- The blade that connects a plug-in surge cartridge to its base; eight per product, 800,000 a year.
- Datum: the cartridge's middle plane and the bay floor. It passes a floor slot 4.8 × 1.8 mm centred 4.5 mm from the plane.
- Sprung jaws, 5 mm wide, grip it 4 mm below the floor with about 33 N each. The socket's foot is 12.5 mm below.
- A copper or bronze strip, 14 mm wide, is soldered to its face between heights 18.6 and 32.6.
- A plastic frame holds it in slots whose bottom is 2.5 mm from the plane. At height 12 a lug 2 mm thick reaches out to 3.5 mm. The cover's inner face there is 8 mm from the plane.
- It carries 40 kA surges and must not shift when plugged or pulled, about 11 N each way.

Flat is enough: every feature can lie in the outline, so the blade is a single blank of 1 mm brass with no bends, tumbled to smooth its edges and then tinned.

- At 4 mm wide it passes the slot with 0.4 mm on each side. A 40 kA pulse of 20,000 A²s warms its 4 mm² by about 24 K.
- It reaches 9 mm below the floor, 5 mm past the jaws' contact line and 3.5 mm short of the socket's foot. The tip narrows to 2 mm to find the slot.
- A notch 2.2 mm high and 1 mm deep straddles the frame's lug, which takes the push and pull.
- Opposite the notch a shoulder widens the blade to 0.15 mm from the cover, so it cannot slip off the lug. It also leaves 4.35 mm of metal beside the notch.
- The top runs to 36 mm, beyond the soldered strip.

The model, in build123d:

```python
"""Plug contact, lying flat: x runs out from the cartridge's middle plane, y up from the bay floor."""

from math import radians, tan
from build123d import *

DRAFT = 0.5
MODULE = 18
COVER_HALF = 8.9
COVER_SIDE = 0.8
BLADE_T = 1
BLADE_W = 4
BLADE_X = MODULE / 4
BLADE_REACH = 9
BLADE_LUGS = (12, 35)
BLADE_IN, BLADE_OUT = BLADE_X - BLADE_W / 2, BLADE_X + BLADE_W / 2


def about(middle, size):
    return middle - size / 2, middle + size / 2


def profile(plane, points, span, mode=Mode.ADD):
    """A polygon, extruded over a span along the plane's normal."""
    with BuildSketch(plane.offset(min(span))) as section:
        Polygon(*points, align=None)
    extrude(section.sketch, max(span) - min(span), dir=plane.z_dir, mode=mode)


def cover_inside(z):
    return COVER_HALF - COVER_SIDE - z * tan(radians(DRAFT))


def blade_outline():
    """Its notch straddles a lug of the frame, and the cover shuts it in by its shoulder, high above the cover's rim."""
    top, shoulder, notch = BLADE_LUGS[1] + 1, cover_inside(BLADE_LUGS[0]) - 0.15, about(BLADE_LUGS[0], 2.2)
    return [(BLADE_IN + 1, -BLADE_REACH), (BLADE_OUT - 1, -BLADE_REACH), (BLADE_OUT, 1.5 - BLADE_REACH), (BLADE_OUT, notch[0] - 3),
            (shoulder, notch[0] - 1), (shoulder, notch[1] + 1), (BLADE_OUT, notch[1] + 3), (BLADE_OUT, top), (BLADE_IN, top),
            (BLADE_IN, notch[1]), (BLADE_IN + 1, notch[1]), (BLADE_IN + 1, notch[0]), (BLADE_IN, notch[0]), (BLADE_IN, 1.5 - BLADE_REACH)]


# A flat blade that enters a socket of the base
with BuildPart() as blade:
    profile(Plane.XY, blade_outline(), about(0, BLADE_T))

result = blade.part
```
